Where the handlebar of an exercise machine enters its socket there are bolt heads, a step and a switch lead. A soft cover should hide them from the user's hands. Distances run along the bar from the leg's pivot axis.

- Socket: 40 mm diameter, ending at 105. Beyond it the bar is 32 mm.
- Two bolts in one line on one side, at 58 and 86; heads 14 mm wide and 4.4 mm high. They are fitted after the bar, with this cover already on it.
- On the opposite side a 3 mm lead leaves the bar at 109, through a grommet 7.5 mm wide, and runs back over the socket toward the pivot.
- A round cover of 46 mm radius surrounds the pivot and moves with the bar.
- It must stay put without fasteners, and withstand sweat.
- 20,000 a year.

It should grip the bar by itself, so I mould it in TPE. The hole in its closed end is 31.2 mm for a 32 mm bar, and the stretch holds it in place.

The sleeve is 66 mm long and sits from 50 to 116. That takes in the whole of the lower bolt's head, which begins at 51, and the lead's exit, and leaves 4 mm to the pivot's cover for the lead to come out. Inside it tapers from 56 to 52 mm. That leaves at least 6 mm over the socket, enough for the 3 mm lead, and lets the core draw out. The outside tapers from 61 to 57 mm, which keeps the wall near 2.5 mm, and the end is rounded for the hand.

The bolts go in last, with the cover already on the bar. A slot for them would have to be 16 to 18 mm wide to pass the 14 mm heads, and would leave both bare to the fingers, only 4 to 5 mm below its edges. So the sleeve is closed all round.

The cover is pushed 50 mm up the bar, which is straight there, while the bolts are fitted. Its open end is then at 100, 7 mm past the upper head. Afterwards it is drawn back over the bolts; the heads clear its inside by 2 mm.

CAD program (CadQuery, mm):

```python
"""Collar. Pushed up the bar while the socket's bolts are fitted, then drawn back over them.

z runs up the bar from the open end, which sits 50 from the pivot's axis, 1 short of the lower bolt's head.
"""

import cadquery as cq

COLLAR_L = 66


def rounded(corners):
    """A sketch through corners (x, y) or (x, y, radius)."""
    points = [c[:2] for c in corners]
    sketch = cq.Sketch().polygon(points + points[:1])
    for x, y, r in (c for c in corners if len(c) == 3):
        sketch.reset().vertices(cq.selectors.NearestToPointSelector((x, y, 0))).fillet(r)
    return sketch.reset()


def revolved(corners):
    return cq.Workplane("XZ").placeSketch(rounded(corners)).revolve(360, (0, 0, 0), (0, 1, 0))


result = revolved(
    [(28, 0), (30.5, 0), (28.5, COLLAR_L, 8), (15.6, COLLAR_L), (15.6, COLLAR_L - 3), (26, COLLAR_L - 3, 5.5)]
)
```
